- Front wall of a mower's hood, below its light band. It carries lights and distance sensors and holds the bumper. 40,000 a year.
- Datum: axle x = 0, centre line y = 0, ground z = 0; nose toward −x.
- Outside at z 207 has corners (−468, 0), (−456, ±118), (−280, ±229), (−170, ±234.5), rounded to 800, 28, 130 and 900, and leans 2°. It ends below on a trim, at about z 180 at the nose. Seen from the front at x = 0, the trim's top has corners (y, z) at (0, 202), (±149, 201), (±213, 146) and (±240, 145.5), the second and third rounded to 26 and 22; it falls 1 in 20 toward the nose.
- Top shell bosses at z 222: (−428, 0), (−424, ±92), (−343, ±149), for 3.9 mm screws from below. Lens ears 2 mm thick lie under them.
- Bumper screws from below: (−445, ±55), (−440, ±110).
- Two sensor sleeves, 21 across, face forward at y ±80, z 191.
- Light boards 14 x 76, holes 36 apart and 3 off the long centre line, away from the wall: level ones at (−444, ±52), (−408, ±127), (−341, ±169), their long sides turned 6°, 58° and 58° from the y axis to follow the wall; one on each side at (−272, ±209), z 173, where the band slopes down at 54°, turned 79° from the y axis in that slope.
- A knock brings 325 N on average through the bumper. Sun and splash.

Most of these neighbours sit just above or below one height, so the piece is a 3 mm front wall with a 2.5 mm shelf at z 207. ASA keeps its colour in the sun, and moulding forms the many seats in one shot.

Five hollow spacers rise from the shelf to z 220 and press the lens ears against the top shell. The screw heads sit up inside them, so a 13 mm screw still gets about 8.5 mm of thread in the shell's boss.

Four bosses under the shelf take the bumper's screws. A thin web runs forward from each to the front wall and braces it against a knock from ahead.

The light boards stand on small bosses 3.5 mm above the shelf, which continues down the slanted ends to carry the last board on each side.

The mould opens vertically, so slides form the two forward sensor holes. The four screw holes in the slanted ends lie across the draw as well, and are drilled in a jig.

The part in build123d (millimetres):

```python
"""Fascia."""

import functools
import math
from build123d import *

WALL = 3
SKIN_DRAFT = 2
DRAFT = 1
LEAST_DRAFT = 0.6
SCREW_HOLE = 4.5
SCREW_PILOT = 3.2
BOSS_D = 8
SMALL_L = 9.5
SMALL_PILOT = 2.4
SMALL_BOSS_D = 6.4
SHELF_Z = 207
STRIP_TOP_Z = 222
HOOD_PLAN = [(-468, 0, 800), (-456, 118, 28), (-280, 229, 130), (-170, 234.5, 900), (60, 234.5, 0)]  # at SHELF_Z
LEDGE, LEDGE_FALL = [(0, 202, 0), (149, 201, 26), (213, 146, 22), (240, 145.5, 40), (275, 140, 0)], 0.05
FASCIA_EDGE = [(-500, SHELF_Z, 0), (-297, SHELF_Z, 38), (-227, 110, 0)]  # x, z
SHELF_EDGE = [(-419, 0, 100), (-415, 96, 20), (-304, 159, 12), (-288, 194, 10), (-253, 202, 4), (-253, 240, 0)]
STRIP_SCREWS = [(-428, 0), *[(x, s * y) for x, y in ((-424, 92), (-343, 149)) for s in (-1, 1)]]
BUMPER_SCREWS = [(x, s * y) for x, y in ((-445, 55), (-440, 110)) for s in (-1, 1)]
SONAR_Y = 80
SONAR_Z = 191
SONAR_X = -460.5
SLEEVE_D = 21
NOSE_TURN, FLANK_TURN = 6, 58  # of the hood's wall, seen from above
LIGHT_HOLES = [(3, -18), (3, 18)]
LED_RAISE = 3.5
LED_BOARDS = [(-444, 52, NOSE_TURN), (-408, 127, FLANK_TURN), (-341, 169, FLANK_TURN)]  # on each side: x, y, turn
LEG_BOARD = (209, 173, 79)  # the board behind a strip's slanted leg: y, z, turn


def slope(degrees):
    return math.tan(math.radians(degrees))


def both_sides(half):
    """A whole outline from its half on the +y side."""
    whole = list(half) + [(x, -y, r) for x, y, r in reversed(half) if y]
    return [(x, y, r) for x, y, r in whole if y or r]


def outline(corners, grow=0, at=Plane.XY):
    """A face from (u, v) or (u, v, radius) corners, offset outward by grow."""
    points = [Vector(c[0], c[1]) for c in corners]
    hand = math.copysign(1, sum(a.cross(b).Z for a, b in zip(points, points[1:] + points[:1])))
    runs = []
    for k, corner in enumerate(corners):
        before, after = (points[k] - points[k - 1]).normalized(), (points[(k + 1) % len(points)] - points[k]).normalized()
        n1, n2 = (Vector(t.Y, -t.X) * hand for t in (before, after))
        tip = points[k] + (n1 + n2) * (grow / (1 + n1.dot(n2)))
        turn = math.atan2(before.cross(after).Z, before.dot(after))
        radius = corner[2] if len(corner) > 2 else 0
        if radius:
            radius = max(radius + math.copysign(1, turn * hand) * grow, 0.3)
            reach, inward = radius * math.tan(abs(turn) / 2), (after - before).normalized()
            runs.append((tip - before * reach, tip + inward * radius * (1 / math.cos(turn / 2) - 1), tip + after * reach))
        else:
            runs.append((tip,))
    edges = []
    for run, following in zip(runs, runs[1:] + runs[:1]):
        run, start = [at.from_local_coords(p) for p in run], at.from_local_coords(following[0])
        edges += [Edge.make_three_point_arc(*run)] * (len(run) == 3) if len(run) == 3 else []
        edges.append(Edge.make_line(run[-1], start))
    return Face(Wire(edges))


def prism(corners, z0, z1, draft=0, grow=0, at=Plane.XY, true_at=None):
    """The outline from z0 to z1. It has its size at true_at (or z0), and shrinks upward by the draft."""
    level = z0 if true_at is None else true_at
    low, high = (outline(corners, grow - (z - level) * slope(draft), at.offset(z)) for z in (z0, z1))
    return Solid.make_loft([low.outer_wire(), high.outer_wire()], ruled=True) if draft else Solid.extrude(low, at.z_dir * (z1 - z0))


def oblong(x, y, long, wide, r=0):
    return [(x + a * long / 2, y + b * wide / 2, r) for a, b in ((-1, -1), (1, -1), (1, 1), (-1, 1))]


def post(x, y, z0, z1, d, draft=0):
    """A round column that is d across at z0, and swells toward z1 by the draft."""
    far, base = d + 2 * abs(z1 - z0) * slope(draft), Plane((x, y, z0), (1, 0, 0), (0, 0, math.copysign(1, z1 - z0)))
    return Solid.make_cone(d / 2, far / 2, abs(z1 - z0), base) if draft else Solid.make_cylinder(d / 2, abs(z1 - z0), base)


def pilot(x, y, mouth, floor, small=False):
    """The cored hole for a thread-forming screw."""
    return post(x, y, mouth, floor, SMALL_PILOT if small else SCREW_PILOT, -LEAST_DRAFT)


def boss(x, y, tip, root, floor, small=False):
    """A screw boss from its tip to its root, cored to the level floor."""
    return post(x, y, tip, root, SMALL_BOSS_D if small else BOSS_D, LEAST_DRAFT).cut(pilot(x, y, tip, floor, small))


def level_edges(shape, z):
    return [edge for edge in shape.edges() if all(abs(edge.position_at(t).Z - z) < 0.01 for t in (0, 0.3, 0.6, 1))]


def rounded(body, z, radius):
    """The body with a radius on its edges at the level z."""
    return body.fillet(radius, level_edges(body, z))


def creases(shape, hollow=True, least=30):
    """The sharp inside, or outside, corners of a shape, where its faces turn by more than least degrees."""
    met = {}
    for face in shape.faces():
        for edge in face.edges():
            met.setdefault(edge, []).append((face.normal_at(edge.position_at(0.5)), edge))
    pairs = [(*pair[0], pair[1][0]) for pair in met.values() if len(pair) == 2]
    return [edge for a, edge, b in pairs if a.get_angle(b) > least and (a.cross(b).dot(edge.tangent_at(0.5)) < 0) == hollow]


def section(points):
    """A half section (r, z) or (r, z, radius) to revolve about z."""
    return outline(points, at=Plane.XZ)


def across(corners, half=300, grow=0):
    """A side outline (x, z) drawn through the whole width."""
    return prism(corners, -half, half, grow=grow, at=Plane.XZ)


@functools.cache
def hood_wall(grow, z0=100, z1=310):
    return prism(both_sides(HOOD_PLAN), z0, z1, SKIN_DRAFT, grow, true_at=SHELF_Z)


def ledge_front(lift=0, x=0):
    half = [(0, LEDGE[0][1], 3000), *LEDGE[1:], (LEDGE[-1][0], 40, 0)]
    return outline(half + [(-y, z, r) for y, z, r in half[:0:-1]], lift, Plane((x, 0, x * LEDGE_FALL), (0, 1, 0), (1, 0, 0)))


@functools.cache
def under_ledge(lift=0):
    """All that lies under the ledge, or under a skin that far above it."""
    return Solid.extrude(ledge_front(lift, -540), Vector(1, 0, LEDGE_FALL) * 420)


def under_edge(edge, grow=0):
    return across([*edge, (edge[0][0], edge[-1][1], 0)], grow=grow)


def light_places():
    """The boards behind the strips, from the foot of the left leg round the nose to that of the right. Each board's LEDs shine along its own -x."""
    (x0, z0, _), (x1, z1, _) = FASCIA_EDGE[1:]
    y, z, turn = LEG_BOARD
    x, lean = x0 + (x1 - x0) * (z - z0) / (z1 - z0), math.degrees(math.atan2(z0 - z1, x1 - x0))
    leg = lambda s: Pos(x, s * y, z) * Rot(0, lean, 0) * Pos(0, 0, LED_RAISE) * Rot(0, 0, -s * turn)
    level = lambda s: [Pos(x, s * y, SHELF_Z + LED_RAISE) * Rot(0, 0, -s * turn) for x, y, turn in LED_BOARDS]
    return [leg(-1), *level(-1)[::-1], *level(1), leg(1)]


def led_screws(places):
    return [place * Pos(hole) for place in places for hole in LIGHT_HOLES]


def leg_screws():
    return led_screws([light_places()[0], light_places()[-1]])


def sonar_bores():
    return [Plane.YZ * post(s * SONAR_Y, SONAR_Z, -500, SONAR_X + 12, SLEEVE_D) for s in (-1, 1)]


@functools.cache
def fascia_blank():
    """The fascia before its slide opens the two sensor holes. Its shelf carries the light boards, and runs down the strips' legs."""
    shelf = SHELF_Z - 2.5
    spacer = [(0, SHELF_Z - 1), (8.4, SHELF_Z - 1), (8.4, SHELF_Z), (7.1, SHELF_Z, 1.2), (6.75, STRIP_TOP_Z - 2), (0, STRIP_TOP_Z - 2)]
    with BuildPart() as room:
        add(hood_wall(-WALL, 90) & under_edge(FASCIA_EDGE, shelf - SHELF_Z))
        fillet([edge for edge in creases(room.part, hollow=False) if edge.center().Z > FASCIA_EDGE[-1][1] + 5], 1.25)
        add([boss(x, y, 176, SHELF_Z, shelf) for x, y in BUMPER_SCREWS], mode=Mode.SUBTRACT)
        add([prism(oblong(x - 17, y, 28, 1.3), 170, SHELF_Z, -LEAST_DRAFT) for x, y in BUMPER_SCREWS], mode=Mode.SUBTRACT)
    with BuildPart() as fascia:
        add(hood_wall(0) & under_edge(FASCIA_EDGE))
        add(room.part, mode=Mode.SUBTRACT)
        add(prism(both_sides(SHELF_EDGE + [(-100, 240, 0)]), 110, 230, LEAST_DRAFT, true_at=SHELF_Z) & hood_wall(-WALL - 0.6), mode=Mode.SUBTRACT)
        add(under_ledge(), mode=Mode.SUBTRACT)
        # hollow spacers carry the light strips' ears; the screws' heads sit inside them
        for x, y in STRIP_SCREWS:
            add(Pos(x, y) * Solid.revolve(section(spacer), 360, Axis.Z))
            add([rounded(post(x, y, STRIP_TOP_Z - 4.5, shelf, 9, 1.5), STRIP_TOP_Z - 4.5, 0.7), post(x, y, shelf, STRIP_TOP_Z, SCREW_HOLE)], mode=Mode.SUBTRACT)
        for x, y, z in (screw.position for screw in led_screws(light_places()[1:-1])):
            add(post(x, y, z, SHELF_Z, SMALL_BOSS_D, DRAFT))
            add(pilot(x, y, z, shelf, True), mode=Mode.SUBTRACT)
        for x, y, z in ((screw * Pos(0, 0, -LED_RAISE / 2)).position for screw in leg_screws()):
            seat = prism(oblong(x, y, 8, SMALL_BOSS_D, 2), z - 15, z + 15, DRAFT, true_at=z) & under_edge(FASCIA_EDGE, LED_RAISE)
            add(seat.cut(under_edge(FASCIA_EDGE, -1)))
    return fascia.part


with BuildPart() as fascia:
    add(fascia_blank())
    add(sonar_bores(), mode=Mode.SUBTRACT)
    add([screw * post(0, 0, 1, -SMALL_L, SMALL_PILOT) for screw in leg_screws()], mode=Mode.SUBTRACT)

result = fascia.part
```
